A robot's cable bundle has to be held off the castings beside two of its joints.

1. The casting offers a flat pad with two M8 threads, 30 mm apart and 13 mm deep.
2. The bundle sits in a bought clamp block with a 70 × 30 mm base, 49 mm high, on two M6 × 55 screws 52 mm apart. The 70 mm side stands upright.
3. The block's centre is 88.5 mm above the pad. Its seat is upright, 37.5 mm from the line through the M8 threads, and faces away from them.
4. The moving bundle pulls with up to 100 N in any direction.
5. There is no room for nuts behind the block.
6. Oil mist and dust; fitters reach past it with bare hands.

Quantity: 3,000 a year.

An angle from one strip does the job: a foot on the pad, one bend and an upright leg. Laser cutting and bending need no special tool, and mild steel S235 bends well.

The thickness comes from the screws. With no nuts possible, the leg itself is tapped M6, and 6 mm gives one diameter of thread. That is also strong enough. The bundle lies 24.5 mm in front of the seat, so the worst pull of 100 N, up and toward the foot, has a lever of 106 mm about the M8 screws. Their 9 mm holes leave 38 mm of the foot's 56 mm width, and 10.6 N m puts 46 MPa in that, a fifth of the steel's yield of 235 MPa.

The inside radius is 7.5 mm, 1.25 times the thickness. The foot's holes lie 24 mm from the start of the bend, so that the screw heads sit flat and a key has room in front of the leg. The leg reaches 126.5 mm above the pad, 3 mm past the clamp block.

Its upper corners are rounded to 8 mm, and the piece is tumbled so that no edge cuts a hand, then powder coated with its M6 threads plugged.

The model, in FreeCAD:

```python
"""Short bracket. The pad is at z = 0; the bend starts at x = 0, and the line through the M8 threads is at x = 24."""

import FreeCAD as App
import Part
from FreeCAD import Vector
import math

M6 = 6
M8_CLEAR = 9
CLAMP_PITCH = 52
BRACKET_W = 56
BRACKET_T = 6
SHORT_REACH = 75  # up the bracket's leg
X, Y, Z = Vector(1, 0, 0), Vector(0, 1, 0), Vector(0, 0, 1)

BRACKET_HOLES = [(24, -15), (24, 15)]
BEND_R = 1.25 * BRACKET_T
FOOT = 40
LEG_CORNER = 8

bend_z = BRACKET_T + BEND_R
outer_r = BEND_R + BRACKET_T
top = bend_z + SHORT_REACH + 38


def at(x, z):
    """A point of the side profile."""
    return Vector(x, -BRACKET_W / 2, z)


def bend(r):
    """The quarter arc from the foot to the leg."""
    m = r * math.sqrt(0.5)
    return Part.Arc(at(0, bend_z - r), at(-m, bend_z - m), at(-r, bend_z)).toShape()


def line(a, b):
    return Part.LineSegment(a, b).toShape()


profile = Part.Wire([
    line(at(0, 0), at(FOOT, 0)),
    line(at(FOOT, 0), at(FOOT, BRACKET_T)),
    line(at(FOOT, BRACKET_T), at(0, BRACKET_T)),
    bend(BEND_R),
    line(at(-BEND_R, bend_z), at(-BEND_R, top)),
    line(at(-BEND_R, top), at(-outer_r, top)),
    line(at(-outer_r, top), at(-outer_r, bend_z)),
    bend(outer_r),
])
bracket = Part.Face(profile).extrude(Y * BRACKET_W)

# Upper corners of the leg
leg_corners = [e for e in bracket.Edges
               if abs(e.CenterOfMass.z - top) < 0.01 and abs(abs(e.CenterOfMass.y) - BRACKET_W / 2) < 0.01]
bracket = bracket.makeFillet(LEG_CORNER, leg_corners)

# Foot holes, and the clamp's threads through the leg
holes = [Part.makeCylinder(M8_CLEAR / 2, BRACKET_T + 2, Vector(x, y, -1), Z) for x, y in BRACKET_HOLES]
holes += [Part.makeCylinder(M6 / 2, BRACKET_T + 2, Vector(-outer_r - 1, 0, bend_z + SHORT_REACH + v), X)
          for v in (CLAMP_PITCH / 2, -CLAMP_PITCH / 2)]

result = bracket.cut(holes)
Part.show(result)
```
